Suction for a climbing robot's foot comes from a small centrifugal fan at 25,000 rpm. Design its wheel. Depths are measured from the motor's shoulder toward the inlet.

- It seats on the shoulder, on a plain 5 mm shank 4.5 mm long; an M5 thread and nut follow.
- The chamber is round: open at its sides down to depth 6, 58.6 mm across at depth 7, then a cone to 24 mm across at depth 14. The inlet, 19 mm across, begins at 16.3.
- Finger-guard bars stand up in the inlet, within radius 9.2, to depth 14.5.
- Air leaves outward at the rim, between fixed vanes that begin 60 mm across.
- Wanted: about 5 kPa with little flow, as the cup leaks on rough concrete.
- Dusty air. It must run smoothly enough for a motor with small bearings.
- 12 a year.

Pressure comes from rim speed, so the wheel nearly fills its chamber: 57 mm across, 0.8 mm clear. At 25,000 rpm the rim runs at 75 m/s, and air that left at full rim speed would gain 1.2 × 75² = 6.7 kPa. Between ten radial blades it lags, and gains about 0.8 of that, 5.4 kPa. Of this, 0.6 × 60² = 2.2 kPa is still speed, and the vanes round the wheel recover perhaps half of it. That leaves about 4.3 kPa, 0.7 short of the 5 kPa. The fan must turn at 27,000 rpm instead: pressure grows with the square of speed, to 5 kPa. The motor, at 2,700 rpm per volt on 11.1 V, reaches 30,000 unloaded. But 27,000 alone takes 10 V, which leaves 1.1 V for losses under load, and only 0.5 V once the pack has sunk to 10.5 V. Whether it holds that speed must be measured on a low pack; if it does not, the motor needs a winding with more rpm per volt.

Ten straight radial blades, 1.2 mm thick, stand between a 2 mm disc and a 1.2 mm shroud that follows the cone. The shroud stops air slipping back over the blades' edges. It also closes the passages, which narrow to 3 mm at the rim, so support could never be removed. Powder-printed PA12 needs none: loose powder leaves through the eye and between the blades. At 27,000 rpm the rim runs at 81 m/s, and spinning stresses it by roughly 950 × 81² = 6 MPa, low for this nylon.

A printed bore would not run true, so it is drilled and reamed to 5 mm in a jig that centres the rim. Printed at 5 mm it would leave nothing to cut, so the model has it at 4 mm, with 0.5 mm a side for drill and reamer. The hub is 5.5 mm deep, and the nut clamps it to the shoulder. On the disc's back a rim 2 mm wide and 0.8 mm high is there to be pared away, to balance each wheel on its own motor.

The model, in CadQuery:

```python
"""Impeller. The motor's shoulder is at z = 23, and the inlet lies below it. Shrouded, with straight radial blades. Sintered nylon, since no support could be taken out of its passages."""

import cadquery as cq

IMPELLER_R, IMPELLER_TOP, IMPELLER_DISC, IMPELLER_HUB, EYE_R, EYE_Z, SHROUD_Z, SHROUD_T = 28.5, 23, 2, 17.5, 10, 7.5, (11, 18), 1.2
BLADES = 10
BLADE_T = 1.2
BALANCE_RIM = (2, 0.8)
MOTOR_SHAFT_D, REAM_STOCK = 5, 1  # the stock is on the bore's diameter


def section(*points):
    """Half a round piece, as (radius, z)."""
    return cq.Workplane("XZ").polyline(points).close()


under, eye = IMPELLER_TOP - IMPELLER_DISC, EYE_R + SHROUD_T
rim_r, rim_top = IMPELLER_R - BALANCE_RIM[0], IMPELLER_TOP + BALANCE_RIM[1]  # a rim that is pared to balance it
shroud = [(EYE_R, SHROUD_Z[0] - 0.4), (IMPELLER_R, SHROUD_Z[1])]
blade = (
    cq.Workplane("XZ")
    .polyline([(EYE_R + 0.5, SHROUD_Z[0] - 0.8), (IMPELLER_R - 0.2, SHROUD_Z[1] - 0.6), (IMPELLER_R - 0.2, under + 0.5), (EYE_R + 0.5, under + 0.5)])
    .close()
    .extrude(BLADE_T / 2, both=True)
)
impeller = section(
    (0, IMPELLER_HUB), (5, IMPELLER_HUB), (8.5, under), (IMPELLER_R, under), (IMPELLER_R, rim_top), (rim_r, rim_top), (rim_r, IMPELLER_TOP), (0, IMPELLER_TOP)
).revolve(360, (0, 0, 0), (0, 1, 0))
for i in range(BLADES):
    impeller = impeller.union(blade.rotate((0, 0, 0), (0, 0, 1), i * 360 / BLADES))
impeller = impeller.union(
    section(
        (EYE_R, EYE_Z), (eye, EYE_Z), (eye, SHROUD_Z[0] - SHROUD_T), (IMPELLER_R, SHROUD_Z[1] - SHROUD_T), *shroud[::-1]
    ).revolve(360, (0, 0, 0), (0, 1, 0))
)
bore = (
    cq.Workplane("XY", origin=(0, 0, IMPELLER_TOP))
    .circle((MOTOR_SHAFT_D - REAM_STOCK) / 2)
    .extrude(IMPELLER_HUB - IMPELLER_TOP)
)
impeller = impeller.cut(bore)  # as printed; then drilled and reamed to 5 for the motor's shank

result = impeller
```
